The motor and encoder cables of a welding arm enter through the back of its base. This plate closes that opening and carries what belongs there. Datum: the base's middle and the table; y, z in mm.

- Base: a flat face 144 wide, from z = 8 to 213, with a window from y = −59 to 59 and z = 22 to 196. M4 threads at (±63, 30), (±63, 109), (±63, 188), (0, 17) and (0, 201).
- Two round sockets, fitted from inside: thread 32, flange 44 square, four M3 on a 35 square. The plugs are 53 across and are tightened by hand.
- A circuit board of 56 × 140, inside, 8 off the plate, with M3 holes on a 47 × 131 rectangle.
- The plate is an earthing point and needs an M4 stud.
- Loads: hand forces on the plugs.
- 300 a year.

A flat piece with many holes and light loads is a laser-cut sheet. I take 2 mm DC01: stiff enough for hand forces on the plugs, and soft enough for self-clinching parts to be pressed in.

The plate is 138 × 196 mm, which overlaps the window by 10 mm at each side. The sockets stand one above the other at y = −30, 71 mm apart, so 18 mm remains between the plugs for fingers. The board stands beside them, centred at (28, 108), 8 mm from the sockets' flanges and 3 mm inside the window's edge.

Four clinched standoffs carry the board, and a clinched stud at (−20, 182) takes the earth, above the upper socket. None of them needs a nut outside. Their holes are reamed after cutting, as a clinched part needs a true hole. The plate is painted, but the seats of these parts stay bare so that they conduct.

The part in CadQuery (millimetres):

```python
"""Connector plate, drawn lying flat: x and y are the base's y and z, and z = 0 is the outer face."""

import cadquery as cq

BOX_W = 144
PLATE_T = 2
PLUG_AT = [(-30, 130), (-30, 59)]
PLUG_THREAD = 32
SOCKET_PITCH = 35
REAR_PLATE, EARTH_AT = (-69, 69, 11, 207), (-20, 182)
REAR_EDGE = 9
REAR_ROWS = (30, 109, 188)
REAR_MIDDLE = (17, 201)
BOARD_AT = (28, 108)
BOARD_W = 56
BOARD_H = 140
BOARD_EDGE = 4.5
CLEAR = {2.5: 2.9, 3: 3.4, 4: 4.5, 5: 5.5, 6: 6.6}

REAR_AT = [(s * (BOX_W / 2 - REAR_EDGE), z) for s in (-1, 1) for z in REAR_ROWS] + [(0, z) for z in REAR_MIDDLE]
BOARD_SCREWS = [(x * (BOARD_W / 2 - BOARD_EDGE), y * (BOARD_H / 2 - BOARD_EDGE)) for x in (-1, 1) for y in (-1, 1)]
BOARD_POSTS = [(BOARD_AT[0] + x, BOARD_AT[1] + y) for x, y in BOARD_SCREWS]
SOCKET_SCREWS = [
    (u + x * SOCKET_PITCH / 2, v + y * SOCKET_PITCH / 2) for u, v in PLUG_AT for x in (-1, 1) for y in (-1, 1)
]
POST_D = 4.2
STUD_D = 4

u0, u1, v0, v1 = REAR_PLATE

result = (
    cq.Workplane("XY", origin=(u0, v0, 0))
    .box(u1 - u0, v1 - v0, PLATE_T, centered=False)
    .edges("|Z")
    .fillet(6)
    .faces(">Z")
    .workplane(origin=(0, 0, 0))
    .pushPoints(REAR_AT)
    .hole(CLEAR[4])
    .pushPoints(PLUG_AT)
    .hole(PLUG_THREAD + 0.6)
    .pushPoints(SOCKET_SCREWS)
    .hole(CLEAR[3])
    .pushPoints([EARTH_AT])
    .hole(STUD_D)
    .pushPoints(BOARD_POSTS)
    .hole(POST_D)
)
```
